A hatch of 2 mm aluminium sheet, 232 x 300 mm with 14 mm corners, closes the back of a restaurant robot's plastic skirt, and this seal keeps spilled drinks and cleaning water from getting in round its edge to the battery space behind it. It can't stop what enters by the hatch's six open vent slots, each 110 x 4 mm. The skirt's opening is 196 x 264 mm with 12 mm corners, on the same centre; the hatch is clamped on four metal flanges, 11 mm across, that stand 1 mm above the moulded and painted seat at (±107, ±120) mm from that centre, and the seal must fill the gap this leaves. Fitters open the hatch for batteries and fuses, and 200 seals are needed a year.

The gap is 1 mm by the metal flanges, but a moulded, painted seat is never quite flat. The seal must therefore be soft and start thicker than the gap. I use closed-cell foam, which doesn't soak up water, 1.5 mm thick: at the screws the hatch squeezes it by a third, and the flanges stop the squeeze there, however hard the screws are turned.

Four screws near the corners can't squeeze the seal all round. Even a soft foam takes about 10 kPa to squeeze by a third, which is 0.18 N on each millimetre of an 18 mm wide frame. Over the 240 mm between those screws that would bow half the hatch's width, 116 x 2 mm of aluminium, by 5 x 0.18 x 240^4 / (384 x 70,000 x 77) = 1.4 mm. The squeeze is only 0.5 mm, so the hatch would lift instead, the foam would hardly be squeezed in the middle of each side, and an uneven seat could leak there. I therefore ask the designers of the hatch and the skirt for four more screws and flanges, the same as those near the corners, at (±107, 0) and (0, ±141) mm, and the seal has four more holes to match: half the span bows a sixteenth as much, about 0.1 mm. The hatch and skirt need them before the seal is made: without them the middle of each side can still leak.

The frame follows the hatch outside and the opening inside, which makes it 18 mm wide all round. The flanges must touch the hatch itself, so eight holes of 11.5 mm clear them by a quarter of a millimetre a side. That leaves 3.25 mm of foam on either side of each flange, so the seal runs on unbroken past the screws.

It is laser cut from sheet, which needs no die for 200 a year. It is stuck to the hatch, so that it comes away with it and doesn't hang in the opening while batteries are changed.

The part in CadQuery (millimetres):

```python
"""Rear gasket."""

import cadquery as cq

INSERT_FLANGE = 11
HATCHES = {"rear": (237, 257, 10.5, 232, 300), "board": (165, 565, 20, 196, 160)}  # y, z, lean, width, height
HATCH_LAND = 18
HATCH_CORNER = 12
HATCH_EDGE = 14
GASKET_T = 1.5


def four(x, y, y0=0):
    return [(i * x, y0 + j * y) for i in (-1, 1) for j in (-1, 1)]


HATCH_OPENINGS = {name: (w - 2 * HATCH_LAND, h - 2 * HATCH_LAND, HATCH_CORNER) for name, (*_, w, h) in HATCHES.items()}
HATCH_SCREWS = {name: four((w - HATCH_LAND) / 2, h / 2 - 30) for name, (*_, w, h) in HATCHES.items()}


def rounded_plate(width, height, radius):
    """Plate with round corners, its top at z = 0."""
    return cq.Workplane("XY").rect(width, height).extrude(-GASKET_T).edges("|Z").fillet(radius)


name = "rear"
width, height = HATCHES[name][3:]
# One more screw in the middle of each side, or the hatch bows off the foam between the corners
SIDE_SCREWS = [(i * (width - HATCH_LAND) / 2, 0) for i in (-1, 1)] + [(0, j * (height - HATCH_LAND) / 2) for j in (-1, 1)]

screw_holes = (
    cq.Workplane("XY")
    .pushPoints(HATCH_SCREWS[name] + SIDE_SCREWS)
    .circle((INSERT_FLANGE + 0.5) / 2)
    .extrude(-GASKET_T)
)

gasket = (
    rounded_plate(width, height, HATCH_EDGE)
    .cut(rounded_plate(*HATCH_OPENINGS[name]))
    .cut(screw_holes)
)

result = gasket
```
